A 0.8 mm stainless wire rope turns over this wheel at the tip of a fishing winch. The wheel runs on a fixed 6 mm stainless pin between two nylon bosses 11 mm apart. Over most of the rope's bend a guard stands at a radius of 28.5 mm from the pin's axis, and the gap to the guard must be smaller than the rope, or the rope will jump out and jam. For a long life the rope should bend round at least 40 times its own diameter. With a snagged cable the wheel presses on its pin with 276 N; with the largest weight it is 154 N. Nobody will oil it, and it works in salt water and sun. One per winch, 12,000 winches a year.

No oil and salt water point to acetal running on the bare stainless pin. Sun chalks and cracks plain acetal, so it must be a UV-stabilised grade. The pressure is low: 276/(6 × 10) = 4.6 MPa at worst.

The rim's radius is 28 mm, which leaves 0.5 mm to the guard, less than the rope's 0.8 mm. The groove is 3 mm deep, so the rope bends round 50 mm, or 62 times its diameter. The groove's floor is 1 mm wide to seat the rope, and its sides open to 6 mm to gather it when it comes in at an angle.

The hub is 10 mm wide, with 0.5 mm free on each side. Between hub and rim a 3 mm web keeps the sections thin, so the wheel stays round as it cools. Split slides form the groove. Two tapered pins meet in the middle of the bore, where it is 6.2 mm.

The part in CadQuery (millimetres):

```python
"""Pulley."""

from math import radians, tan
import cadquery as cq

DRAFT = 0.6
PULLEY_R = 28
PULLEY_ROOT = 25
PULLEY_W = 10
PULLEY_PIN = (6, 24)

w = PULLEY_W / 2

# A bore from two drafted pins that meet in its middle, where it is d across.
d = PULLEY_PIN[0] + 0.2
mouth = d / 2 + w * tan(radians(DRAFT))

half = [(mouth, w), (6, w), (6.3, 1.5), (PULLEY_ROOT - 4, 1.5), (PULLEY_ROOT - 3, w - 1), (PULLEY_R, w - 1), (PULLEY_R, w - 2), (PULLEY_ROOT, 0.5)]

result = (
    cq.Workplane("XZ")
    .polyline(half + [(r, -z) for r, z in reversed(half)] + [(d / 2, 0)])
    .close()
    .revolve(360, (0, 0), (0, 1))
)
```
